A 0.8 kg robot balances on a 50 mm ball. This part holds the ball's three driven wheels and carries the torso. Datum: ball centre, z up, mm.

- Wheels: 22 diameter, centres 35.8 out, 40° from the top, at azimuths 85°, 205° and 325°; axes skewed 50° from the meridian. Each presses with 3.4 N.
- Motors: 12 × 10 gearbox, 9 long, with can and encoder 32 long in all; face 7.8 behind the wheel centre; 4 mm boss, two M1.6 threads 9 apart.
- Torso: floor at z 49.4, with a 20.2 diameter spigot down to z 46 and three 1.6 pilots on a 6.5 radius, at azimuths 90°, 210° and 330°.
- Lamp board: 20 diameter, central hole, back at z 33; it lights the ball. Its plug goes in from the side, at azimuth 290° and z 30.4.
- Retaining ring: 27.0 bore radius, grooved to 27.55 just below z 0.3; removable by hand.
- Panel tongues begin at radius 27.1, z 1.7 to 5.5.

Knocks must not push the ball sideways off its wheels. Dry rooms; 40 a year.

Three skewed cradles round a domed cap have no common draw direction, so I print the carrier in PA12 powder. It stays white to throw lamplight back into the ball.

The cap is 1.8 mm thick and clears the ball by 1.3 mm, with a window for each wheel. Three 80° lands come within 0.3 mm of the ball's equator and catch it after a knock. Wheel position matters most: the motor pilots are printed at 3.4 mm and reamed to 4.02 mm in a jig that locates on these lands, and their screw holes are printed at 1.2 mm and drilled to 1.8 mm in the same jig. Printed at full size, they would leave no stock to bring them true; this leaves 0.3 mm a side. The pilot's lead-in is drawn 0.61 mm deep, so that 0.3 mm of it is left after reaming. Each motor bolts to a 1.6 mm wall.

A hollow mast, 23 mm outside and 20.4 mm inside, rises to the torso. Its rim fits over the spigot, and three screws go up through a 2 mm web. The lamp hangs inside on a central post.

For the ring, slots free three arms, each 8 mm wide, 12 mm long and 1 mm thick at the foot, with barbs reaching 27.45 mm radius.

The model, in FreeCAD:

```python
"""Drive carrier. A cap over the ball, with a cradle for each wheel's motor, and a mast that holds the lamp and carries the torso. Here z is measured from the ground under the ball, so the ball's centre lies at z 25."""

import math
import FreeCAD as App
import Part
from FreeCAD import Vector

WALL = 1.5  # of the cradles' sides
SEAM = 0.3  # play round each motor
BOND = 0.1  # play between the apron and the ring's bore
BOSS_D = 4.6
PILOT_D = 1.6
CLEAR_D = 2.3
SIDES = (1, -1)  # left, right
WELL_FLOOR = 2
FLOOR_Z = 74.4
DOME_R = 25
WHEEL_AZIMUTH, WHEEL_ZENITH, WHEEL_SKEW = 85, 40, 50  # three omni wheels ride on the ball; they are skewed, so that their motors wind round the mast
WHEEL_R = 11
ROLLER_R = 2.6
ROLLER_ROW = 2.3
ROLLER_SUNK = 0.1
WHEEL_OFFSET = 7.8
MOUNT_T = 1.6
MOUNT_HOLES = [(s * 4.5, 0) for s in SIDES]
MOUNT_PILOT_D, MOUNT_SCREW_D = 3.4, 1.2  # as printed; reamed to 4.02 for the N20's boss and drilled to 1.8 for its screws, true to the lands, so that the wheels centre the ball between these
LEAD_IN = 0.61  # of the printed pilot; reaming leaves 0.3 of it
CAP_IN, CAP_OUT, APRON_IN, APRON_OUT, APRON_FOOT = 26.3, 28.1, 25.9, 26.9, 23.6  # the drive carrier's cap over the ball
WINDOW_W, WINDOW_L = 14, 18.5  # in that cap, for each wheel
GUIDE_ARC, GUIDE_H, GUIDE_GAP = 80, 3, 0.3  # three lands round the ball's equator keep a knock from squeezing it out from under the wheels
MAST_D, MAST_BORE, MAST_SEAT, MAST_SCREW_R = 23, 20.4, 71, 6.5
HOOK_W, HOOK_L, HOOK_Z, BARB, BARB_SLOPE = 8, 12, 25.3, 0.45, 30  # the carrier's three snap arms for the ring
LAMP_Z = 58
LAMP_TURN = 20
MOTOR_W = 12
MOTOR_H = 10
GEARBOX_L = 9
FAR = 400
ORIGIN, Y, Z = Vector(0, 0, 0), Vector(0, 1, 0), Vector(0, 0, 1)


def section(profile):
    """Half section of a turned piece from (radius, z); a third number is the radius of an arc that ends there."""
    edges = []
    for a, b in zip(profile, profile[1:] + profile[:1]):
        start, end = Vector(a[0], 0, a[1]), Vector(b[0], 0, b[1])
        if len(b) > 2:
            chord = end - start
            sagitta = b[2] - math.copysign(leg(b[2], chord.Length / 2), b[2])
            middle = (start + end) * 0.5 + Vector(-chord.z, 0, chord.x) * (sagitta / chord.Length)
            edges.append(Part.Arc(start, middle, end).toShape())
        else:
            edges.append(Part.LineSegment(start, end).toShape())
    return Part.Face(Part.Wire(edges))


def leg(hypotenuse, other):
    return math.sqrt(hypotenuse**2 - other**2)


def ring_of(radius, count=3, start=90):
    return [(radius * math.cos(a := math.radians(start + 360 * k / count)), radius * math.sin(a)) for k in range(count)]


def block(x, y, z):
    """A box between two values on each axis."""
    return Part.makeBox(x[1] - x[0], y[1] - y[0], z[1] - z[0], Vector(x[0], y[0], z[0]))


def pillars(places, d, z0, z1):
    """Posts or holes along z at (x, y)."""
    return [Part.makeCylinder(d / 2, z1 - z0, Vector(x, y, z0)) for x, y in places]


ROLLER_ORBIT, BARB_DROP = WHEEL_R - ROLLER_R, math.tan(math.radians(BARB_SLOPE))
WHEEL_REACH = ROLLER_ORBIT + leg(DOME_R + ROLLER_R - ROLLER_SUNK, ROLLER_ROW)
WHEELS = [
    App.Placement(Vector(0, 0, DOME_R), App.Rotation(Z, WHEEL_AZIMUTH + 120 * k) * App.Rotation(Y, WHEEL_ZENITH))
    * App.Placement(Vector(0, 0, WHEEL_REACH), App.Rotation(Z, -WHEEL_SKEW) * App.Rotation(Y, 90) * App.Rotation(Z, 90))
    for k in range(3)
]


def reamed(d, mouth, end):
    """Half section of a bore with a lead-in."""
    return section([(0, mouth), (d / 2 + LEAD_IN, mouth), (d / 2, mouth + LEAD_IN), (d / 2, end), (0, end)])


face, half, apron = -WHEEL_OFFSET, MOTOR_W / 2 + SEAM, [(APRON_IN, APRON_FOOT), (APRON_OUT, APRON_FOOT)]
inside = [(0, APRON_FOOT), apron[0], (APRON_IN, DOME_R + leg(CAP_IN, APRON_IN)), (0, DOME_R + CAP_IN, -CAP_IN)]
seat, middle = DOME_R + GUIDE_GAP, (APRON_IN + APRON_OUT) / 2
guide = section([(middle, APRON_FOOT), (middle, DOME_R + GUIDE_H), (leg(seat, GUIDE_H), DOME_R + GUIDE_H), (leg(seat, APRON_FOOT - DOME_R), APRON_FOOT, seat)])
guide = guide.revolve(ORIGIN, Z, GUIDE_ARC)

cradle = block((-half - WALL, half + WALL), (-16, MOTOR_H / 2 - 1), (face - GEARBOX_L, face + MOUNT_T))

rim = CAP_OUT - WHEEL_REACH
window = block((-WINDOW_W / 2, WINDOW_W / 2), (rim - 6, rim), (face + MOUNT_T, face + MOUNT_T + WINDOW_L))  # the window's edge is cut square
window = window.makeFillet(WINDOW_W / 2 - 1, [e for e in window.Edges if e.BoundBox.YLength > 1])
room = block((-half, half), (-MOTOR_H / 2 - SEAM, MOTOR_H), (face - 20, face))
room = room.multiFuse(
    [reamed(MOUNT_PILOT_D, face, 0).revolve(ORIGIN, Z, 360)]
    + pillars(MOUNT_HOLES, MOUNT_SCREW_D, face, face + MOUNT_T)  # drilled to size after printing
    + pillars([(0, 0)], 2 * WHEEL_R + 1, face + MOUNT_T, 14)  # the wheel reaches the ball here
    + [window]
).removeSplitter()

barb = section([apron[1], (APRON_OUT + BOND + BARB, HOOK_Z - 0.7), (APRON_OUT + BOND + BARB, HOOK_Z - BARB * BARB_DROP), (APRON_OUT, HOOK_Z + BOND * BARB_DROP)])
barb = barb.rotated(ORIGIN, Z, -30).revolve(ORIGIN, Z, 60)
barb = barb.common(block((0, FAR), (-HOOK_W / 2, HOOK_W / 2), (0, FAR)))

carrier = section([(0, APRON_FOOT), apron[1], (APRON_OUT, DOME_R + leg(CAP_OUT, APRON_OUT)), (0, DOME_R + CAP_OUT, -CAP_OUT)]).revolve(ORIGIN, Z, 360)
carrier = carrier.fuse(pillars([(0, 0)], MAST_D, DOME_R, MAST_SEAT + 1.5)).removeSplitter()
carrier = carrier.fuse([cradle.transformed(place.toMatrix()) for place in WHEELS]).removeSplitter()
for place in WHEELS:
    carrier = carrier.cut(room.transformed(place.toMatrix()))
carrier = carrier.cut(section(inside).revolve(ORIGIN, Z, 360))
carrier = carrier.cut(pillars([(0, 0)], MAST_BORE, DOME_R, MAST_SEAT - WELL_FLOOR))
carrier = carrier.cut(pillars([(0, 0)], MAST_BORE, MAST_SEAT, FLOOR_Z))
carrier = carrier.cut(pillars(ring_of(MAST_SCREW_R), CLEAR_D, LAMP_Z, MAST_SEAT))
carrier = carrier.fuse(pillars([(0, 0)], BOSS_D, LAMP_Z, MAST_SEAT)).removeSplitter()
carrier = carrier.cut(pillars([(0, 0)], PILOT_D, LAMP_Z, LAMP_Z + 7))
plug = block((-3, 3), (-MAST_D / 2 - 3, -MAST_D / 2 + 3), (LAMP_Z - 5, LAMP_Z - 0.5))  # for the lamp's plug
carrier = carrier.cut(plug.rotated(ORIGIN, Z, LAMP_TURN))
for turn in (WHEEL_AZIMUTH + 60 + 120 * k for k in range(3)):
    carrier = carrier.fuse(guide.rotated(ORIGIN, Z, turn + 60 - GUIDE_ARC / 2)).removeSplitter()
    carrier = carrier.fuse(barb.rotated(ORIGIN, Z, turn)).removeSplitter()
    for s in SIDES:
        y = s * (HOOK_W / 2 + 0.4)
        slot = block((APRON_IN - 5, APRON_IN + 5), (y - 0.4, y + 0.4), (APRON_FOOT, APRON_FOOT + HOOK_L))
        carrier = carrier.cut(slot.rotated(ORIGIN, Z, turn))

result = carrier.removeSplitter()
Part.show(result)
```
